- Two of these carry a chiller's condenser, one at each end of its fin block, and form the side walls of its air duct. 4,000 a year.
- Datum: centre of the tube field on the plate's inner face; x forward, z up, in mm.
- Tubes: sixteen, at x = ±15 in eight rows 30 apart. They are pushed through at 7.5 outside and expanded to 8.0.
- Base and shelf: faces at z = -153 and +153. M4 screws come through both at x = -26 and +14, 10 inward of the datum face, and can only be turned from outside.
- Fan sheet: front face at x = -44. Its M4 screws sit at z = ±80, 10 outward, and are turned from behind.
- Grille: inner face at x = 41. Behind it the base has an upturned edge at x = 39.5, up to z = -133.5.
- Hot outgoing air must not get back to the intake.
- Load: fins, tubes, fan and its sheet, about 2.2 kg on the pair.

Each plate has to hold tubes, stand between base and shelf, and take the fan's sheet. One folded piece of 1 mm galvanised steel does all three.

Flanges at top and bottom make it 306 mm high, which fills the bay. They turn inward, under and over the fins. A rear flange turns outward, where the fan sheet's screws are within reach. The six 5.4 mm holes in the flanges take pressed-in M4 nuts, as nobody can hold a loose nut there.

The tube holes are 8 mm. The tubes pass with 0.5 mm to spare and fill the holes once expanded.

In front the plate runs on to 1 mm from the grille, so little hot air can slip round to the intake. This part is only 254 mm high and passes 6.5 mm above the base's upturned edge.

The plate is symmetrical about its middle height. Turned upside down it fits the other end, so one part serves both.

The model, in OpenSCAD:

```openscad
// End plate. The origin is the datum and x runs forward, but here y is up and z points outward, away from the fins.

$fn = 96;

LENGTH = 400;
BOTTOM = 24;
SKIN = 1;
PLATE = 1.5;
HALF_L = LENGTH / 2;
BASE_Z = BOTTOM + SKIN;  // undersides of the trays
SHELF_Z = 332.5;
BAY_Z = BASE_Z + PLATE;
EXPANDED_D = 8;
CONDENSER_X = 158;
FIN_W = 56;
FIN_H = 250;
TUBE_PITCH = 30;
TUBE_ROWS = 8;
PLENUM = 16;
END_FLANGE = 19;
DUCT_X = HALF_L - SKIN - 1;  // the duct keeps hot air from the intake
DUCT_H = FIN_H + 4;
CLINCH_D = 5.4;
TRAY_SCREW_X = [-26, 14];
SCREW_IN = 10;  // from the plate to the screws in its flanges
SHROUD_SCREW_Y = 80;

y = (SHELF_Z - BAY_Z + 0) / 2;  // outer faces of the tray flanges
back = -FIN_W / 2 - PLENUM;     // outer face of the shroud flange
eps = 0.1;

// A rectangle with its corner at the origin rounded.
module rounded(a, b, r) {
    hull() {
        translate([r, r]) circle(r);
        translate([r, 0]) square([a - r, b]);
        translate([0, r]) square([a, b - r]);
    }
}

// The section of a bent sheet, with its outer corner at the origin.
// The inside radius is one thickness.
module folded(a, b, t) {
    difference() {
        rounded(a, b, 2 * t);
        translate([t, t]) rounded(a, b, t);
    }
}

module hole(d) {
    cylinder(d = d, h = 12, center = true);
}

difference() {
    union() {
        // Plate with the flanges for the trays
        translate([FIN_W / 2 - (FIN_W + PLENUM - 6), 0, 0])
            rotate([90, 0, 90])
                linear_extrude(FIN_W + PLENUM - 6)
                    for (k = [0, 1])
                        mirror([k, 0])
                            translate([-y, SKIN])
                                mirror([0, 1])
                                    folded(y + eps, END_FLANGE + SKIN, SKIN);

        // Flange for the shroud
        rotate([90, 0, 0])
            linear_extrude(FIN_H, center = true)
                translate([back, 0])
                    folded(-back, END_FLANGE, SKIN);

        // Side of the duct
        translate([0, -DUCT_H / 2, 0])
            cube([DUCT_X - CONDENSER_X, DUCT_H, SKIN]);
    }

    // Tubes
    for (k = [-1, 1], row = [0 : TUBE_ROWS - 1])
        translate([k * TUBE_PITCH / 2, TUBE_PITCH * ((TUBE_ROWS - 1) / 2 - row), 0])
            hole(EXPANDED_D);

    // Clinch nuts for the trays
    for (x = TRAY_SCREW_X, k = [-1, 1])
        translate([x, k * y, -SCREW_IN])
            rotate([90, 0, 0]) hole(CLINCH_D);

    // Clinch nuts for the shroud
    for (k = [-1, 1])
        translate([back, k * SHROUD_SCREW_Y, SCREW_IN])
            rotate([0, 90, 0]) hole(CLINCH_D);
}
```
